A hydraulic oil tank is built from two folded pieces, and this is the lower one, which makes the floor and the remaining two walls. The upper piece is an aluminium hood of 3 mm sheet: a top and two walls, 374 mm apart inside and 380 mm long. Taking the plane of its mounting feet as datum, the underside of its top is 197 mm up, with an inner bend radius of 5 mm. Its walls start to curve outward into the feet below 8 mm. A suction pipe hangs inside and ends 35 mm above the datum.

The tank must hold at least 22 litres of warm oil at near atmospheric pressure and stay tight on a vehicle that jolts. Build rate: 25 a year.

One U-shaped sheet gives floor and two walls with two bends, and leaves only seams that can be welded from outside. It is 3 mm 5052 aluminium, like the hood, laser-cut and folded.

Its width of 374 fits between the hood's walls, and its 380 over the bends matches the hood's length. The floor's underside stands 10 above the feet, just clear of where the hood's walls curve away, so the seam has a flat wall behind it. That puts the oil side of the floor 22 below the suction pipe's end. The walls rise 187 to the underside of the hood's top, and their upper corners are rounded by 5 to lie in its bends. Inside it holds 374 × 374 × 184 mm, or 25.7 litres.

The model, in build123d:

```python
"""Tank trough. z = 0 is the underside of its floor, 10 above the plane of the hood's feet; TANK_LOW and TANK_TOP are heights in the vehicle, where that plane lies at 450."""

from math import radians, tan
from build123d import *

SKIN, SKIN_R = 3, 5  # sheet thickness, and its inner bend radius
TANK = 380
TANK_LOW = 460
TANK_TOP = 650


def panel(points, toward):
    """A flat face of a sheet; the metal lies on the side `toward`."""
    face = Face(Wire.make_polygon(points))
    return face if face.normal_at().dot(Vector(toward)) > 0 else -face


def flanges(panels, t, r):
    """Adds a folded sheet to the part in hand: each panel t thick, and a bend of inner radius r from each to the next."""
    panels, reach = list(panels), 5000
    for k in range(len(panels) - 1):
        normals = [f.normal_at() for f in panels[k : k + 2]]
        line = Plane(panels[k]).intersect(Plane(panels[k + 1]))
        root, along = line.position, line.direction
        aways = [n.cross(along) * (1 if n.cross(along).dot(f.center() - root) > 0 else -1) for f, n in zip(panels[k:], normals)]
        angle, outer = normals[0].get_angle(normals[1]), normals[0].dot(aways[1]) > 0
        radius = r + t if outer else r
        setback, spans = radius * tan(radians(angle / 2)), []
        for j, away in enumerate(aways):
            zone = Solid.make_box(2 * reach, 2 * reach, reach, Plane(root + away * setback - along * reach - along.cross(away) * reach, x_dir=along, z_dir=-away))
            cut = panels[k + j].cut(zone).faces()[0]
            panels[k + j] = cut if cut.normal_at().dot(normals[j]) > 0 else -cut
            ends = [(v.center() - root).dot(along) for v in cut.vertices() if abs((v.center() - root).dot(away) - setback) < 1e-3]
            spans.append((min(ends), max(ends)))
        a, b = (root + aways[0] * setback + along * s for s in (max(s[0] for s in spans), min(s[1] for s in spans)))
        centre = a + normals[0] * (radius if outer else -radius)
        revolve(Face(Wire.make_polygon([a, b, b + normals[0] * t, a + normals[0] * t])), Axis(centre, normals[0].cross(normals[1])), angle)
    for face in panels:
        extrude(face, t, dir=face.normal_at())


def strip_panels(points, x0, x1, hand=1):
    """The panels of a strip from x0 to x1 whose side view is the line through points (y, z); the metal lies to its left, or right if hand is -1."""
    return [panel([(x0, *a), (x1, *a), (x1, *b), (x0, *b)], Vector(0, a[1] - b[1], b[0] - a[0]) * hand) for a, b in zip(points, points[1:])]


half, height = TANK / 2, TANK_TOP - SKIN - TANK_LOW
walls = strip_panels([(-half, height), (-half, 0), (half, 0), (half, height)], SKIN - half, half - SKIN)
for k in (0, 2):
    normal, wall = walls[k].normal_at(), walls[k].fillet_2d(SKIN_R, walls[k].vertices().group_by(Axis.Z)[-1])
    walls[k] = wall if wall.normal_at().dot(normal) > 0 else -wall
with BuildPart() as trough:
    flanges(walls, SKIN, SKIN_R)

result = trough.part
```
